The front wheels of this small combat robot only roll along; the rear ones drive. Each turns on a metal sleeve clamped to the side plate. From the plate's outer face, in mm:

- Sleeve: 4.72 in diameter, 5.7 long, held by a screw whose head is 6 in diameter and 1.3 high. The head keeps the wheel on.
- Tyre: O-ring, 30 inside, 2 thick, running at 36 outside diameter, middle plane at 5.5.
- Nothing, screw head included, may stand beyond 8.5, and the wheel should shield the head from opponents.
- The wheel must spin freely and not rub the plate with its disc. On the robot's right, the disc must also clear screw heads that stand up to 2 from the plate behind it.
- The robot weighs 150 g, which is its limit, and falls from half a metre.
- Two a year.

This wheel needs a free bore, a protected screw and little mass. The bore is reamed to 4.8, which gives 0.08 mm of play on the sleeve. From recess floor to hub end it is 5.2 long on a 5.7 sleeve, so the wheel has 0.5 mm of end float and can't be clamped.

The screw head sits in a recess, 7.5 in diameter and 2 deep, and ends at least 0.2 below the wheel's face, wherever the wheel floats. An 8 mm hub reaches back toward the plate and keeps the disc at least 3.2 away from it. That leaves 1.2 over the highest screw head, or about 1 when the wheel tilts by its play.

The disc is 33.8 in diameter and 4 thick, with a 90 degree groove that holds the stretched O-ring by its own tension. Ten closed cells between 0.6 mm faces save about 1.6 g a wheel, and 0.9 mm ribs tie the faces together for the falls.

It is printed in ABS on its outer face, with support in the recess only. The cells are short enough to be bridged.

The model, in build123d:

```python
"""Front wheel."""

import math
from build123d import *

AXLE_Z = 18
LEAD_IN = 0.3
CORD = 2
GROOVE_BITE = 0.05  # the stretched cord flattens on the flanks
TYRE_PITCH_R = AXLE_Z - CORD / 2
DISC_R, DISC_T = 16.9, 4
DISC_EDGE = 0.4
CELL_COUNT, CELL_RIB, CELL_SKIN, CELL_R = 10, 0.9, 0.6, 15.2  # closed cells between the disc's two faces
FRONT_CELLS_FROM = 5
FRONT_HUB_D = 8
FRONT_WHEEL_L = 7.2
RECESS_D, RECESS_DEPTH = 7.5, 2
WHEEL_BORE = 4.8
UP = (Align.CENTER, Align.CENTER, Align.MIN)


def cord_groove(pitch_r, rim_r, z):
    """Corners (r, z) of a 90 degree groove with a flat root, in which the cord's middle lies at pitch_r."""
    apex, root = pitch_r - (CORD / 2 - GROOVE_BITE) * math.sqrt(2), pitch_r - CORD / 2
    return [(rim_r, z - rim_r + apex), (root, z - root + apex), (root, z + root - apex), (rim_r, z + rim_r - apex)]


def half_section(*points):
    """The face to revolve about z, from its corners (r, z)."""
    with BuildSketch(Plane.XZ, mode=Mode.PRIVATE) as section:
        Polygon(*points, align=None)
    return section.sketch


def wheel_blank(hub_d, length):
    """Grooved disc with its hub; z = 0 is the outer face."""
    return half_section((0, 0), (DISC_R - DISC_EDGE, 0), (DISC_R, DISC_EDGE), *cord_groove(TYRE_PITCH_R, DISC_R, DISC_T / 2), (DISC_R, DISC_T - DISC_EDGE),
                        (DISC_R - DISC_EDGE, DISC_T), (hub_d / 2 + 1, DISC_T), (hub_d / 2, DISC_T + 1), (hub_d / 2, length), (0, length))


def wheel_cells(inner_r, *blocks):
    """The cells between a disc's faces, each short enough to be bridged; blocks (wide, long) stay solid from the axis along +y"""
    with BuildSketch(Plane.XY.offset(CELL_SKIN), mode=Mode.PRIVATE) as cells:
        Circle(CELL_R)
        Circle(inner_r, mode=Mode.SUBTRACT)
        with PolarLocations(0, CELL_COUNT, 90):
            Rectangle(DISC_R, CELL_RIB, align=(Align.MIN, Align.CENTER), mode=Mode.SUBTRACT)
        for block in blocks:
            Rectangle(*block, align=(Align.CENTER, Align.MIN), mode=Mode.SUBTRACT)
    return cells.sketch


section, cells = wheel_blank(FRONT_HUB_D, FRONT_WHEEL_L), wheel_cells(FRONT_CELLS_FROM)
with BuildPart() as wheel:
    revolve(section, Axis.Z)
    Cylinder(RECESS_D / 2, RECESS_DEPTH, align=UP, mode=Mode.SUBTRACT)
    Hole(WHEEL_BORE / 2)
    chamfer(wheel.edges().group_by(Axis.Z)[-1].sort_by(SortBy.RADIUS)[0], LEAD_IN)
    extrude(cells, amount=DISC_T - 2 * CELL_SKIN, dir=(0, 0, 1), mode=Mode.SUBTRACT)

result = wheel.part
```
